This shelf parts the two compartments of a delivery robot. It carries 20 kg of food or parcels, is wiped daily, and slides in from the front.

Datum: its top, over the middle of the drive axle; front is -y.

- Side walls: inner faces at x ±209. M4 screws come from outside at y -90, 0 and 132, 14 mm below the top. Shims may fill the gaps.
- Back panel: inner face at y 274.1 in the middle, half width 251, end radius 300, corner radius 155.
- Front rim, a moulding: its rear edge is at y -231 in the middle and follows the cabinet's curved front, with a radius of 488 and, beyond x ±186, of 48. Within x ±48 it reaches back to y -219, and from there it slants to meet the curve at x ±57.
- The rim is held by M3 screws from above at (±50, -232), (±150, -220) and (±227, -153). At these points it has slots in its rear wall, 10.6 mm wide at the middle pair and 11.4 at the others.
- Seals, added after fitting: silicone closes the joints at the side walls and the rim, and a foam strip 10 x 10 on the shelf's rear edge presses on the back panel.

Order 2,000 a year.

A flat plate with two flanges does the job: 2 mm DC01 steel, cut by laser, bent twice and powder coated.

With 200 N spread over a span of 416 mm, the moment is 200 x 416 / 8 = 10,400 N mm. A strip 400 mm deep then sees 39 MPa and sags about 3 mm, so no ribs are needed.

The plate is 416.4 mm wide. That leaves 0.8 mm a side, so it slides in without scraping its coat, and shims take up the rest. The flanges turn down, out of the way of the load, and are 248 mm long to take all three screws. Two millimetres hold less than three turns of M4, so the flanges have clinch nuts.

Six tabs, 10 mm wide, enter the rim's slots. They are tapped M3, which gets four turns. The middle of the front edge is cut back for the rim. The rear edge stops 0.9 mm short of the back panel.

The part in build123d (millimetres):

```python
"""Shelf. The brief's datum, its top, lies at z = 352 here (FLOOR_Z)."""

from collections import namedtuple
from math import acos, atan2, cos, dist, radians, sin, sqrt, tan
from build123d import *

CLINCH = {3: (4.2, 6.3, 1.5), 4: (5.4, 7.9, 2), 10: (14, 20.6, 7.5)}  # self-clinching nuts: hole, body, height
CABINET = (247.5, None, (263, 520, 80), (263, 520, 80))
BODY = (251, None, (274, 300, 155), (274, 300, 155))
LINER_X = 209
LINER_T = 3
PLATE_T = 2
FLOOR_Z = 352
SHIM_T = 0.8
FLANGE_Y = 19
FLANGE_L = 248
FLANGE_SCREW_Y = (-90, 0, 132)
PLATE_X = LINER_X - SHIM_T
RIM_INSET = 8
RIM_WIDTH = 24
RIM_TAB = [(48, -219, 6), (70, -240)]
RIM_SCREW_AT, RIM_END_SCREW, PLATE_TAB = [(50, -232), (150, -220)], (227, -153), 10  # they go into tabs of the plate
INNER_WALL = [(92, 247), (155, 216), (LINER_X, 171)]
INNER_WALL_T = 1.5
UP = (0, 0, 1)
DOWN = (0, 0, -1)


def oval(plan, inset=0):
    """A plan of tangent arcs."""
    half_width, side_r, front, rear = plan
    ends = []
    for s, (length, end_r, corner_r) in ((1, rear), (-1, front)):
        if side_r:
            x, y = meet((0, length - end_r), end_r - corner_r, (half_width - side_r, 0), side_r - corner_r, 1)
        else:
            x, y = half_width - corner_r, length - end_r + sqrt((end_r - corner_r) ** 2 - (half_width - corner_r) ** 2)
        first, last = atan2(y, x - half_width + side_r) if side_r else 0, atan2(y - length + end_r, x)
        corner = [Vector(x + cos(t) * (corner_r - inset), y + sin(t) * (corner_r - inset)) for t in (first, (first + last) / 2, last)]
        ends.append([p * s for p in (*corner, Vector(0, length - inset), *(Vector(-p.X, p.Y) for p in corner[::-1]))])
    edges = []
    for s, before, end in ((1, ends[1], ends[0]), (-1, ends[0], ends[1])):
        edges.append(Edge.make_three_point_arc(before[-1], (s * (half_width - inset), 0), end[0]) if side_r else Edge.make_line(before[-1], end[0]))
        edges += [Edge.make_three_point_arc(*end[k:k + 3]) for k in (0, 2, 4)]
    return Wire(edges)


def meet(a, ra, b, rb, hand):
    """The point ra from a and rb from b, right of the line from a to b (hand 1) or left of it (-1)."""
    span = dist(a, b)
    turn = atan2(b[1] - a[1], b[0] - a[0]) - hand * acos((ra ** 2 + span ** 2 - rb ** 2) / (2 * ra * span))
    return a[0] + ra * cos(turn), a[1] + ra * sin(turn)


def rounded(corners, inset=0):
    """A closed outline through corners (u, v) or (u, v, radius), moved inward by inset."""
    points = [Vector(c[0], c[1]) for c in corners]
    hand = 1 if sum(p.cross(q).Z for p, q in zip(points, points[1:] + points[:1])) > 0 else -1
    bends = []
    for k, p in enumerate(points):
        come, go = (p - points[k - 1]).normalized(), (points[(k + 1) % len(points)] - p).normalized()
        turn = atan2(come.cross(go).Z, come.dot(go))
        inward = Vector(-come.Y - go.Y, come.X + go.X).normalized() * hand
        p, convex = p + inward * (inset / cos(turn / 2)), 1 if turn * hand > 0 else -1
        r = max(corners[k][2] - inset * convex, 0.5) if len(corners[k]) > 2 else 0
        bends.append((p - come * r * abs(tan(turn / 2)), p + inward * (convex * r * (1 / cos(turn / 2) - 1)), p + go * r * abs(tan(turn / 2)), r))
    edges = []
    for (start, middle, end, r), following in zip(bends, bends[1:] + bends[:1]):
        edges += [Edge.make_three_point_arc(start, middle, end)] if r else []
        edges += [Edge.make_line(end, following[0])] if (end - following[0]).length > 1e-6 else []
    return Wire(edges)


def rectangle(u0, u1, v0, v1, r=0):
    return [(u, v, r) if r else (u, v) for u, v in ((u0, v0), (u1, v0), (u1, v1), (u0, v1))]


def centred(size, r=0, at=(0, 0)):
    return rectangle(at[0] - size[0] / 2, at[0] + size[0] / 2, at[1] - size[1] / 2, at[1] + size[1] / 2, r)


def both(points):
    """Each point, and its twin on the left."""
    return [(s * p[0], *p[1:]) for p in points for s in (1, -1)]


def across(corners):
    """An outline from its right half."""
    return corners + [(-c[0], *c[1:]) for c in corners[::-1] if c[0]]


def section(outline, inset=0):
    return oval(outline, inset) if isinstance(outline, tuple) else rounded(outline, inset)


def prism(outline, start, end, plane=Plane.XY, inset=0):
    return Solid.extrude(plane.offset(start).location * Face(section(outline, inset)), plane.z_dir * (end - start))


def beyond(point, normal, size=3000):
    """All that lies on the normal's side of a point."""
    return prism(centred((size, size)), 0, size / 2, Plane(point, z_dir=normal))


def seat(point, way=UP, x_dir=None):
    """The place of a part whose z axis points that way."""
    return Plane(point, x_dir=x_dir, z_dir=way).location


def seats(points, z, way=UP):
    return [seat((x, y, z), way) for x, y in points]


def twins(places):
    """Each place, and its mirror image on the left, for parts that are symmetric about their own XZ plane."""
    turned = lambda v: (-v.X, v.Y, v.Z)
    return [q for at in places for p in [Plane(at)] for q in (at, seat(turned(p.origin), turned(p.z_dir), turned(p.x_dir)))]


def flange(at, out, width, reach, t, up=UP, angle=90):
    """A bend and the leg after it. at: the middle of the sheet's edge, on the face toward which it bends (up); out: along the sheet; the inner radius is t."""
    plane, a = Plane(at, x_dir=out, z_dir=Vector(out).cross(Vector(up))), radians(angle)
    arc = lambda r, turn: Vector(r * sin(turn), t - r * cos(turn))
    leg = Vector(cos(a), sin(a)) * reach
    corners = [arc(2 * t, a), arc(2 * t, a) + leg, arc(t, a) + leg, arc(t, a)]
    edges = [Edge.make_three_point_arc(*(arc(2 * t, k * a / 2) for k in (0, 1, 2))), *(Edge.make_line(p, q) for p, q in zip(corners, corners[1:])),
             Edge.make_three_point_arc(*(arc(t, k * a / 2) for k in (2, 1, 0))), Edge.make_line(arc(t, 0), arc(2 * t, 0))]
    return Solid.extrude(plane.offset(-width / 2).location * Face(Wire(edges)), plane.z_dir * width)


Bore = namedtuple("Bore", "at d depth tap sink blind")
PITCH = {2: 0.4, 3: 0.5, 4: 0.7, 5: 0.8, 6: 1, 8: 1.25, 10: 1.5}


def bores(places, d, depth, skip=0, tap=False, sink=0, blind=False):
    """Drilled holes whose mouths lie skip below the places."""
    return [Bore(at * Pos(0, 0, -skip), d, depth, tap, sink, blind) for at in places]


def cutters(holes):
    solids = []
    for hole in holes:
        core = hole.d - PITCH[hole.d] if hole.tap else hole.d
        floor = hole.depth + (3 * PITCH[hole.d] if hole.tap else 0)
        profile = [(0, 0.6), (hole.sink / 2 + 0.6, 0.6), (hole.d / 2, (hole.d - hole.sink) / 2)] if hole.sink else [(0, 0.6), (hole.d / 2, 0.6)]
        if hole.blind:
            profile += [(hole.d / 2, -hole.depth)] + [(core / 2, -hole.depth), (core / 2, -floor)] * hole.tap + [(0, -floor - 0.3 * core)]
        else:
            profile += [(hole.d / 2, -hole.depth - 0.6), (0, -hole.depth - 0.6)]
        solids.append(hole.at * Solid.revolve(Face(Wire.make_polygon([(r, 0, z) for r, z in profile])), 360, Axis.Z))
    return solids


def cut(*tools):
    add([solid for tool in tools for solid in (tool if isinstance(tool, list) else [tool])], mode=Mode.SUBTRACT)


def clinch_holes(places, size, t, skip):
    return bores(places, CLINCH[size][0], t, skip)


RIM_SCREWS = both([*RIM_SCREW_AT, RIM_END_SCREW])
ALONG_X = (1, 0, 0)
FLANGE_SCREWS = twins([seat((LINER_X + LINER_T, y, FLOOR_Z - 14), ALONG_X) for y in FLANGE_SCREW_Y])
SHELF_HOLES = clinch_holes(FLANGE_SCREWS, 4, PLATE_T, LINER_T + SHIM_T) + bores(seats(RIM_SCREWS, FLOOR_Z), 3, PLATE_T, tap=True)


def inner_wall_outline(front=100):
    return across([(x, y, 2 * INNER_WALL_T) for x, y in INNER_WALL] + [(LINER_X, front)])


def shelf_sheet(deep=True):
    """A plate with a flange down each side, its top at FLOOR_Z. A deep one, as built here, reaches the back panel; the other is the floor of the lower compartment."""
    t, z0 = PLATE_T, FLOOR_Z - PLATE_T
    plate = prism(CABINET, z0, FLOOR_Z, inset=RIM_INSET + RIM_WIDTH + 1.2) - beyond((0, 110, 0), (0, 1, 0)) - prism(across(RIM_TAB), z0 - 1, FLOOR_Z + 1, inset=-1.5)
    plate += prism(BODY, z0, FLOOR_Z, inset=0.8) & beyond((0, 100, 0), (0, 1, 0)) if deep else prism(inner_wall_outline(), z0, FLOOR_Z)
    plate &= prism(centred((2 * PLATE_X, 700)), z0, FLOOR_Z)
    half, (x, y) = PLATE_TAB / 2, RIM_END_SCREW
    tabs = [rectangle(u - half, u + half, v - half, v + 30, 2) for u, v in both(RIM_SCREW_AT)] + [rectangle(s * (x - 40), s * (x + half), y - half, y + half, 2) for s in (1, -1)]
    plate += [prism(tab, z0, FLOOR_Z) for tab in tabs]
    plate -= [prism(rectangle(s * (PLATE_X - 2 * t), s * 260, FLANGE_Y - FLANGE_L / 2 - 3, FLANGE_Y + FLANGE_L / 2 + 3), z0 - 1, FLOOR_Z + 1) for s in (1, -1)]
    plate += [flange((s * (PLATE_X - 2 * t), FLANGE_Y, z0), (s, 0, 0), FLANGE_L, 18, t, DOWN) for s in (1, -1)]
    return plate


drilled = True

with BuildPart() as shelf:
    add(shelf_sheet())
    if drilled:
        cut(cutters(SHELF_HOLES))

result = shelf.part
```
